When the cable is unplugged from a router spindle, its four-pin socket lies open to wood dust and metal chips, and we want a cover that the user pushes on and pulls off by hand, without tools. The socket's round barrel carries an M24 x 1.5 outside thread and stands 13.5 mm out from its square flange, with all contacts below the barrel's end; at least 1 mm of barrel next to the flange must stay free. Four M3 pan-head screws hold the flange, in a square of 22 mm; with their washers they stand 2.8 mm above it. The heads reach to 12.8 mm from the socket's axis, and the washers, 0.4 mm thick, to 12.6 mm. Hose fittings begin 24 mm from that axis. There are 5,000 spindles a year with one socket each.

The cover has to grip a thread without being screwed on, so it should stretch. I mould it in TPE, which gives over the crests and springs back.

The bore is 23.5 mm near the mouth and 23.3 mm at the bottom. On a 24 mm barrel that is a stretch of 2 to 3%, which holds the cap by friction. The mouth opens to 24 mm over its first millimetre, so the cap finds the barrel before it has to stretch.

It is 10 mm deep inside and 11.5 mm long. Its 1.5 mm top meets the barrel's end while the skirt is still 3.5 mm from the flange, so the user feels when it is home. There the skirt ends 0.7 mm above the heads of the four flange screws. With a skirt 2 mm longer, the mouth's outer edge, at a radius of 12.9 mm, would run about 0.1 mm into the heads and rub on them. The skirt is a little over 1 mm thick along most of its length.

A rim 29 mm across at the closed end stands 1.5 mm proud of the skirt for the fingers and keeps over 9 mm from the hose fittings. The mould parts on this rim. Drafts of 0.6 degrees outside and 0.5 degrees inside release the skirt.

CAD program (build123d, mm):

```python
"""Dust cap. The open mouth, which faces the socket's flange, is at z = 0; the closed end is at the top."""

from math import radians, tan
from build123d import *

SOCKET_D = 24
DUST_D, DUST_L, DUST_RIM_D, DUST_RIM_L, DUST_TOP = 26, 11.5, 29, 2, 1.5  # the skirt ends above the flange screws' heads
DUST_BORE = SOCKET_D - 0.5  # stretches over the socket


def spread(length, angle):
    """How much a cone's diameter changes over a length."""
    return 2 * length * tan(radians(angle))


def half_section(outside, inside):
    with BuildSketch(Plane.XZ) as sketch:
        Polygon(*[(d / 2, z) for d, z in outside + inside[::-1]], align=None)
    return sketch.sketch


depth, rim = DUST_L - DUST_TOP, DUST_L - DUST_RIM_L
outside = [(DUST_D - spread(rim, 0.6), 0), (DUST_D, rim), (DUST_RIM_D - 1, rim), (DUST_RIM_D, rim + 1), (DUST_RIM_D - 1, DUST_L)]
inside = [(SOCKET_D, 0), (DUST_BORE, 1), (DUST_BORE - spread(depth, 0.5), depth), (0, depth), (0, DUST_L)]
with BuildPart() as cap:
    revolve(half_section(outside, inside), Axis.Z)

result = cap.part
```
